- Keeps the body of an air union from turning with a robot's last axis, by catching a fixed post on the wrist. It also gives the tool's hoses and lead a place to be tied.
- Datum: the union plate's rear face and the tool axis; depth runs toward the wrist.
- Plate: 122 mm across, 12 mm thick, with M4 threads at 54 mm radius, at −94° and −78°.
- Post: a hardened sleeve of 9 mm, parallel to the axis, at x = 0, y = −41. It ends 8 mm from the plate; a screw head of 8.5 mm stands on it and ends 3 mm from the plate.
- The wrist's nose, 72 mm across, comes within 13 mm of the plate.
- In the plate's 78 mm bore turns a collar, 76 mm across and flush with the rear face; its edge is chamfered by 0.5 mm.
- The union's air block stands 52 mm from the axis, toward −25°. It is 44 mm wide and reaches 3 mm past the plate's rear face, toward the wrist.
- Tie point: an M4 stud, 4 mm long, about 84 mm below the axis.
- Load: about 6 N m of seal drag, either way.
- The union must lift off along the axis.
- Coolant mist; 2,000 a year.

Drag of 6 N m at 41 mm radius pushes on the post with about 146 N, first one way and then the other. That is little, so a small milled block of 6061-T6 will do.

It is 16 mm high, which overlaps the sleeve by 8 mm. The round sleeve meets the slot's flat side along a line, with 146/8 = 18.3 N/mm. For steel on aluminium (58,000 MPa together) and a radius of 4.5 mm, the peak pressure is √(18.3 × 58,000/(π × 4.5)) = 270 MPa. 6061-T6 with a yield strength of 240 MPa bears 1.67 × 240 = 400 MPa in such a contact before it yields, so it holds. The slot is 9.2 mm wide and runs through the full height, so the union slides on and off along the axis and the screw's head fits inside. It is open toward the axis, so the post's distance from the axis needn't be exact.

The inner edge has a kink that follows the wrist's nose and stays 2 mm clear of it. At the plate it lies 38.1 mm from the axis, and the collar's chamfered edge 37.5 mm; the block can shift by 0.25 mm on its screws, which leaves 0.4 mm. Two M4 screws, sunk 4.5 mm from the wrist's side, hold the block on the plate.

The lower face lies 84 mm from the axis and has an M4 thread at mid height for the tie. One corner of the block reaches out to about x = 36; beside it, the block passes the air block with 2.5 mm to spare.

The model, in CadQuery:

```python
"""Stay block. The tool axis is x = y = 0; z points to the tool, and the union plate's rear face is z = 100."""

import math
import cadquery as cq


def polar(radius, angle, centre=(0, 0)):
    return centre[0] + radius * math.cos(math.radians(angle)), centre[1] + radius * math.sin(math.radians(angle))


HAND = 100
THREAD_PITCH = {3: 0.5, 4: 0.7, 5: 0.8, 6: 1, 8: 1.25, 10: 1.5, 12: 1.75}
CLEARANCE = {3: 3.4, 4: 4.5, 5: 5.5, 6: 6.6, 8: 9, 10: 11, 12: 13.5}  # ISO 273, medium
COUNTERBORE = {3: 6.5, 4: 8, 5: 10, 6: 11, 8: 15, 10: 17.5, 12: 20}
STAY_BLOCK, STAY_HIGH = [(-12, -38, 2), (12, -38, 8), (31, -25, 3), (36, -45, 8), (27, -84, 4), (-12, -84, 4)], 16
STAY_SPOT, STAY_SLEEVE = (0, -41), (9, 5.3, 26)  # outside, bore, length; its screw clamps it end-on to the reducer's flange
STAY_SCREWS = [polar(54, angle) for angle in (-94, -78)]
STAY_SCREW_D, STAY_SCREW_GRIP = 4, 11.5
SADDLE_SCREW_D, SADDLE_SCREW_LENGTH = 4, 4


def tapped_profile(d, length):
    """Half the section of a tapped hole that runs from y = 0 to +y."""
    pitch = THREAD_PITCH[d]
    thread = length + 1.5 * pitch
    deep = thread + 2 * pitch
    core = d - pitch
    return [(0, 0), (d / 2, 0), (d / 2, thread), (core / 2, thread), (core / 2, deep), (0, deep + 0.3 * core)]


block = (
    cq.Workplane("XY", origin=(0, 0, HAND - STAY_HIGH))
    .polyline([(x, y) for x, y, _ in STAY_BLOCK])
    .close()
    .extrude(STAY_HIGH)
)
for x, y, radius in STAY_BLOCK:
    corner = cq.selectors.NearestToPointSelector((x, y, HAND - STAY_HIGH / 2))
    block = block.edges("|Z").edges(corner).fillet(radius)

# takes the end of the stay sleeve
slot = (
    cq.Workplane("XY", origin=(*STAY_SPOT, HAND - STAY_HIGH))
    .slot2D(16, STAY_SLEEVE[0] + 0.2, 90)
    .extrude(STAY_HIGH)
)

# The clearance holes of the stay screws, counterbored from the rear
screw_plane = cq.Workplane("XY", origin=(0, 0, HAND - STAY_HIGH))
clearance = screw_plane.pushPoints(STAY_SCREWS).circle(CLEARANCE[STAY_SCREW_D] / 2).extrude(STAY_HIGH)
counterbore = (
    screw_plane.pushPoints(STAY_SCREWS)
    .circle(COUNTERBORE[STAY_SCREW_D] / 2)
    .extrude(STAY_HIGH - STAY_SCREW_GRIP)
)

# The tapped hole of the cable saddle
saddle_hole = (
    cq.Workplane("XY", origin=(0, STAY_BLOCK[-1][1], HAND - STAY_HIGH / 2))
    .polyline(tapped_profile(SADDLE_SCREW_D, SADDLE_SCREW_LENGTH))
    .close()
    .revolve(360, (0, 0, 0), (0, 1, 0))
)

result = block.cut(slot).cut(clearance).cut(counterbore).cut(saddle_hole)
```
